- Function: closes a small water capsule by clamping its rubber diaphragm, and guides the button that the rubber lifts.
- Datum: the cup's flat rim, 18 to 20 mm across. Its M18 x 0.5 thread runs 2.5 mm down; below that the bore is 17.5 mm.
- The rubber's seat lies 3.4 mm down, within 0.02. On it lie the disc, 0.5 mm within 0.03, and a steel washer, 0.3 mm within 0.01. Both are 17.3 mm across; the washer's bore is 15.
- The rubber's rim must be squeezed by about a quarter, without adjustment.
- The button has a 13 mm disc, whose top rises to 1.9 mm below the rim and needs 0.2 mm spare, and a 3.97 mm hardened stem.
- A tilting spindle end comes down to 2.6 mm above the rim. Out to the rim's edge only 1.1 mm is free; a centre part may be 8 mm across.
- Water at 1.5 bar under the rubber; 600 a year.

The squeeze must come from the parts and not from the fitter's hand, so the ring has a flange that stops on the cup's rim. From flange to nose it measures 2.72 mm. With washer and rubber that makes 3.52 mm in a depth of 3.40, a squeeze of 0.12 mm. I hold the length within 0.02 mm. If every error adds up, 0.08 mm is lost and the rubber is still squeezed by 0.04.

The first 0.2 mm of the nose is plain, 17.3 mm across. A thread there would run into the cup's 17.5 mm bore before the flange seated.

A 15 mm recess, 1.02 mm deep, gives the button's disc its stroke and spare. A 7 mm boss lengthens the 4 mm guide hole to 4.2 mm and stays just below the tilted spindle.

I turn the ring from brass, which runs well against a hardened stem, and nickel plate it. The guide hole is reamed to its 4 mm after plating, so that the stem runs on brass and not on nickel. Two 1.5 mm holes take a pin spanner and vent the space above the rubber.

The part in build123d (millimetres):

```python
"""Clamp ring.

Its nose lies on z = 0 and its boss points up; the cup's rim is at z = RING_L.
CUP_H, BOSS_TOP and the names ending in _Z are heights above the cup's underside.
"""

from build123d import *

DOWN = (0, 0, -1)
CUT = Mode.SUBTRACT
HANGS = (Align.CENTER, Align.CENTER, Align.MAX)
RUN_OUT = 0.9  # a turned thread ends this far from a shoulder
CUP_H = 8
RING_D = 18
CHAMBER_D = 15
SEAT_Z = 4.6
RING_NOSE = 0.2  # plain, so that the flange seats before the ring meets the end of the cup's thread
DIAPHRAGM_T = 0.5
WASHER_T = 0.3
FLANGE_D, FLANGE_T, SQUEEZE = 19.4, 0.8, 0.12  # the ring's flange seats on the cup and so sets the squeeze
BOSS_D, BOSS_TOP = 7, 10.5  # guides the button
FINE, SPARE = 0.4, 0.2  # the button's stroke, and its room beyond each end
PISTON_T = 0.8
BUTTON_D = 4
BUTTON_Z = SEAT_Z + DIAPHRAGM_T
RING_Z = BUTTON_Z - SQUEEZE + WASHER_T
RING_L, RING_ROOM = CUP_H - RING_Z, BUTTON_Z + PISTON_T + FINE / 2 + SPARE - RING_Z


def at(point, way):
    return Plane(point, z_dir=way).location


def holes(face, points, d, depth):
    with Locations(*[at(p, face) for p in points]):
        Cylinder(d / 2, depth, align=HANGS, mode=CUT)


def turned(*steps, mode=Mode.ADD):
    """Revolves (diameter, z) points about the z axis."""
    with BuildSketch(Plane.XZ) as section:
        Polygon((0, steps[0][1]), *[(d / 2, z) for d, z in steps], (0, steps[-1][1]), align=None)
    revolve(section.sketch, Axis.Z, mode=mode)


def stud(d, pitch, length, shoulder=0):
    """Points of a thread under a shoulder, with its chamfer and relief."""
    root, relief = round(d - 1.4 * pitch, 1), shoulder - max(RUN_OUT, round(1.8 * pitch, 1))
    tip = shoulder - length
    return (root, tip), (d, tip + (d - root) / 2), (d, relief), (root, relief), (root, shoulder)


RING_THREAD = stud(RING_D, 0.5, RING_L - RING_NOSE, RING_L)

top = RING_L + FLANGE_T
with BuildPart() as ring:
    turned((RING_THREAD[0][0], 0), *RING_THREAD, (FLANGE_D, RING_L), (FLANGE_D, top), (BOSS_D, top), (BOSS_D, BOSS_TOP - RING_Z))
    holes(DOWN, [(0, 0)], CHAMBER_D, RING_ROOM)
    Hole(BUTTON_D / 2)
    with PolarLocations(5, 2):
        Hole(0.75)  # for a pin spanner; they also vent the ring

result = ring.part
```
